This shelf in a benchtop plasma cleaner carries the vacuum chamber, a gas manifold and an upright electrics plate above the generator. x counts from the cabinet's centre, y from its front.

- It rests on two level angle bars, which run from front to back at x = ±245 to ±270, with M4 threads at x = ±255, y = 80 and 320. They belong to a welded frame.
- Chamber: about 20 kg on four points, x = -240 and 10, y = 85 and 215; M5 press-in nuts, hole 6.4.
- Two stiffening channels, 40 wide, are welded underneath at y = 85 and 215.
- Electrics plate: M4 press-in nuts, hole 5.4, at (16, 120) and (16, 315).
- Manifold: the same nuts at (96, 189) and (194, 171).
- Cable post: M4 screw from below at (-222, 332).
- Room: 540 wide, y = 50 to 370.
- Dry air, no visible surface; 100 a year.

Everything stands on points, so a flat sheet with holes is enough if its edges are stiff. I take 2 mm galvanised steel, laser cut and bent twice. It is hidden, so the zinc serves as its finish and no coating is needed.

The sheet is 530 × 290 mm, which leaves 5 mm at each side of the frame. Front and rear edges are folded up by 20 mm. Folded down, they would strike the angle bars, which run on past the deck at both ends.

The welded channels carry the chamber's weight to the sides, and the lips keep the long edges straight. The four holes over the angles are 5 mm for M4 screws, as a welded frame puts its threads less exactly than the laser puts the holes. All other holes follow the nuts and the post.

The model, in FreeCAD:

```python
"""Deck. The origin is the middle of its underside, 200 behind the cabinet's front."""

import FreeCAD as App
import Part
from FreeCAD import Vector

BOTH = (-1, 1)
M2, M3, M4, M5, M6 = 2, 3, 4, 5, 6
CLEAR = {M2: 2.4, M3: 3.4, M4: 4.5, M5: 5.5, M6: 6.6}
LOOSE = {M3: 3.8, M4: 5, M5: 6}  # where a bend or a weld lies between the holes
CLINCH = {M3: (4.2, 6.3, 1.5), M4: (5.4, 7.9, 2), M5: (6.4, 8.7, 2)}  # hole, body, height
DEPTH = 400
MID_Y = DEPTH / 2
DECK_W, DECK_D, DECK_T, DECK_LIP = 530, 290, 2, 20
DECK_SCREW_X = 255
DECK_SCREW_Y = 120
CHAMBER_X = -115
SADDLE_SCREW_X = 125
SADDLE_Y = (85, 215)
CONSOLE_X = 145
MANIFOLD_X = CONSOLE_X
MANIFOLD_Y = 180
MANIFOLD_SCREWS = [(-49, 9), (49, -9)]
PLATE_X = 30
PLATE_FOOT_SCREW = -14
PLATE_FOOT_Y = (120, 315)
DECK_POST_AT = (-222, 332)


def corners(w, h):
    return [(i * w / 2, j * h / 2) for i in BOTH for j in BOTH]


def pair(w, middle=(0, 0)):
    return [(middle[0] + i * w / 2, middle[1]) for i in BOTH]


def discs(d, places, y=0):
    """Cutters for holes of diameter d through the sheet; y is where the places' origin lies, from the deck's middle."""
    return [Part.makeCylinder(d / 2, 3 * DECK_T, Vector(px, y + py, -DECK_T)) for px, py in places]


def rounded_block(w, d, z, r):
    """A block from z upwards, with its two long bottom edges rounded."""
    block = Part.makeBox(w, d, DECK_LIP, Vector(-w / 2, -d / 2, z))
    edges = [e for e in block.Edges
             if abs(e.CenterOfMass.x) < 1e-6 and abs(e.CenterOfMass.z - z) < 1e-6]
    return block.makeFillet(r, edges)


PLATE_NUTS = [(PLATE_X + PLATE_FOOT_SCREW, y) for y in PLATE_FOOT_Y]
MANIFOLD_NUTS = [(MANIFOLD_X + x, MANIFOLD_Y + y) for x, y in MANIFOLD_SCREWS]
DECK_NUTS = PLATE_NUTS + MANIFOLD_NUTS
SADDLE_SCREWS = [p for y in SADDLE_Y for p in pair(2 * SADDLE_SCREW_X, (CHAMBER_X, y))]


def make_deck():
    # square bends of inside radius DECK_T
    outside = rounded_block(DECK_W, DECK_D, 0, 2 * DECK_T)
    inside = rounded_block(DECK_W + 2, DECK_D - 2 * DECK_T, DECK_T, DECK_T)
    part = outside.cut(inside)

    holes = discs(LOOSE[M4], corners(2 * DECK_SCREW_X, 2 * DECK_SCREW_Y))
    holes += discs(CLINCH[M5][0], SADDLE_SCREWS, -MID_Y)  # the product's x and y
    holes += discs(CLINCH[M4][0], DECK_NUTS, -MID_Y)
    holes += discs(CLEAR[M4], [DECK_POST_AT], -MID_Y)
    return part.cut(holes)


result = make_deck()
Part.show(result)
```
